In a boat loader, a ball screw drives a carriage plate, and this piece ties the screw's nut to that plate. The nut has a 28 mm body, 40 mm long, and a 48 mm flange with two flats 40 mm apart, parallel to the plate, and four M5 clearance holes at 45° on a 38 mm circle. From the screw's axis, the plate's face is 21 mm away on one side and the loader's bed 29 mm on the other, while guide bearings begin 41 mm above and below; the thrust is 136 N either way, the air is clean and dry, and 80 are needed a year.

The thrust acts 21 mm from the plate, so the joint sees 136 × 21 = 2.9 N·m. That is little; alignment matters more, and a solid block machined in few set-ups gives it. At 80 a year it is milled from 6061-T6 and anodised.

The block is 42 × 40 × 52 mm. The bore sits in the middle of the 42 mm, which puts the plate face at 21 mm, leaves 7 mm of wall and clears the bed by 8 mm. The 52 mm height backs the whole 48 mm flange and stays 15 mm from the bearings. The 40 mm length supports all of the nut's body, and the bore has a 0.5 mm lead-in on the flange side.

Four M5 threads, 12 mm deep, take the flange. Four more, 10 mm deep at 24 × 40 mm centres, face the plate. They are spread towards the block's corners, which keeps them clear of the flange threads.

The model, in build123d:

```python
"""Nut bracket."""

import math
from functools import cache
from build123d import *

X, Y, Z = Vector(1, 0, 0), Vector(0, 1, 0), Vector(0, 0, 1)
SIDES = (-1, 1)
PITCH = {3: 0.5, 4: 0.7, 5: 0.8, 6: 1, 8: 1.25}
LEAD_IN = 0.5
BED_T = 6
GUIDE_H = 27
BUSH_TOP = 23
PLATE_X = -(BED_T + GUIDE_H + BUSH_TOP)
SCREW_X = -35
NUT_D = 28
NUT_L = 40
NUT_SCREWS = [(a * 19 * math.sqrt(0.5), b * 19 * math.sqrt(0.5)) for a in SIDES for b in SIDES]  # bolt circle 38
BRACKET_H, BRACKET_SCREWS = 52, [(a * 12, b * 20) for a in SIDES for b in SIDES]


def at(point, z=Z, x=None):
    return Location(Plane(tuple(point), x_dir=x, z_dir=z))


def around(size, middle=0):
    return middle - size / 2, middle + size / 2


def block(xs, ys, zs, mode=Mode.ADD):
    with Locations([tuple(sum(r) / 2 for r in (xs, ys, zs))]):
        Box(*(abs(b - a) for a, b in (xs, ys, zs)), mode=mode)


def pins(points, way, d, length, mode=Mode.ADD):
    with Locations([at(p, way) for p in points]):
        Cylinder(d / 2, length, align=(Align.CENTER, Align.CENTER, Align.MIN), mode=mode)


def holes(points, way, d, depth):
    pins(points, way, d, depth, Mode.SUBTRACT)


def tapped(points, way, d, depth):
    """Blind threads, with the core hole three pitches deeper."""
    holes(points, way, d, depth)
    holes(points, way, round(d - PITCH[d], 1), depth + 3 * PITCH[d])


def sunk(points, way, d, depth):
    """Countersinks of 90 degrees, d across at the face."""
    with Locations([at(p, way) for p in points]):
        Cone(d / 2, d / 2 - depth, depth, align=(Align.CENTER, Align.CENTER, Align.MIN), mode=Mode.SUBTRACT)


def seat(point, way, d, depth, through=False):
    """A bore with its lead-in."""
    holes([point], way, d, depth)
    sunk([point], way, d + 2 * LEAD_IN, LEAD_IN)
    if through:
        sunk([Vector(point) + way * depth], -way, d + 2 * LEAD_IN, LEAD_IN)


@cache
def make_nut_bracket():
    with BuildPart() as p:
        reach = SCREW_X - PLATE_X
        block(around(2 * reach), around(NUT_L), around(BRACKET_H))
        fillet(p.edges().filter_by(Axis.Y), 1)
        seat((0, -NUT_L / 2, 0), Y, NUT_D, NUT_L)
        tapped([(x, -NUT_L / 2, z) for x, z in NUT_SCREWS], Y, 5, 12)
        tapped([(-reach, y, z) for y, z in BRACKET_SCREWS], X, 5, 10)
    return p.part


result = make_nut_bracket()
```
